A slit hub has to grip a smooth 7.99 mm motor shaft, and this ring squeezes it. Positions are from the hub's end face, on the shaft axis.

- Hub neck: 10.98 mm outside, 8 H7 bore, slit into two halves, 8 mm long up to a collar. A 2.2 mm radial hole midway round one half, 4 mm from the end, can locate the ring.
- Torque to hold: 1.46 N m at peak, in both directions.
- Speed: 8,000 rpm, so it must run balanced.
- A fitter tightens it with a hex key through a 6 mm hole in the surrounding housing. That hole runs square to the shaft, 4 mm from the hub's end and 8.3 mm off the axis, parallel to the locating hole.
- When loosened, the ring must stay in line with that access hole.
- Room: 28 mm diameter, and 2 mm free behind the hub's end.
- 3,000 a year.

The key's path fixes the layout: one screw across a slit, 8.3 mm off the axis. An M3 fits there in a ring of 25 mm, which clears the housing by 1.5 mm, and the ring fills the neck's 8 mm.

The screw must first bend the ring and the hub's halves in onto the shaft. The gaps add up to 0.03 mm at nominal sizes, and to almost 0.09 mm at the loose limits, with the ring's bore to H7 and the neck to h7. Closing those takes about 2.1 kN, 1.7 for the ring's 7 x 8 mm section and 0.4 for the hub, so a modest 2 kN might not grip at all. The screw must be of class 12.9 and tightened to 3.5 kN, with about 2 N m, which leaves 1.4 kN.

The ring bends about its solid side, 9 mm from the axis, and presses each half of the hub with 1.4 x 17.3 / 9 = 2.7 kN. At a friction of 0.12 on a 4 mm radius, the two halves hold about 2.6 N m, against 1.46 needed.

It is turned from 42CrMo4, strong enough for a thread cut straight into it. The slit is 1.2 mm wide, and a 6 mm counterbore sinks the screw's head. A 2 mm cross hole takes a pin that reaches into the hub's hole, so the loosened ring can't turn away from the key. Three 3.3 mm holes balance the slit, the pin and the counterbore.

The part in CadQuery (millimetres):

```python
"""Clamp ring."""

from math import cos, radians, sin
import cadquery as cq

FRAME = 40
EDGE = 0.3  # lead-in on turned edges
HUB_NECK_D = 11
CLAMP_RING_D, CLAMP_RING_W, CLAMP_SLIT_W = 25, 8, 1.2
CLAMP_SCREW_OFFSET, CLAMP_SCREW_SEAT, CLAMP_HEAD_ROOM_D = 8.3, 3.5, 6
BALANCE_D, BALANCE_R, BALANCE_ANGLES = 3.3, 9, (210, 245, 280)  # holes that balance the slit, the pin and the screw's seat
SPRING_PIN_D = 2
SPRING_PIN_L = 8


def polar(r, angle):
    return r * cos(radians(angle)), r * sin(radians(angle))


ring = (
    cq.Workplane("XY")
    .circle(CLAMP_RING_D / 2)
    .circle(HUB_NECK_D / 2)
    .extrude(CLAMP_RING_W)
    .faces("<Z or >Z")
    .edges()
    .chamfer(EDGE)
)
ring = ring.cut(cq.Workplane("XY").box(CLAMP_SLIT_W, FRAME, FRAME, centered=(True, False, True)))

side = cq.Workplane("YZ", origin=(CLAMP_RING_D / 2, 0, CLAMP_RING_W / 2))
ring = (
    ring.copyWorkplane(side)
    .pushPoints([(CLAMP_SCREW_OFFSET, 0)])
    .hole(3)
    .pushPoints([(CLAMP_SCREW_OFFSET, 0)])
    .cboreHole(3.4, CLAMP_HEAD_ROOM_D, CLAMP_RING_D / 2 - CLAMP_SCREW_SEAT, CLAMP_RING_D / 2)
    .pushPoints([(0, 0)])  # a pin, driven flush, keeps the loosened ring under the access hole
    .hole(SPRING_PIN_D, SPRING_PIN_L)
)
ring = (
    ring.copyWorkplane(cq.Workplane("XY", origin=(0, 0, CLAMP_RING_W)))
    .pushPoints([polar(BALANCE_R, a) for a in BALANCE_ANGLES])
    .hole(BALANCE_D)
)

result = ring
```
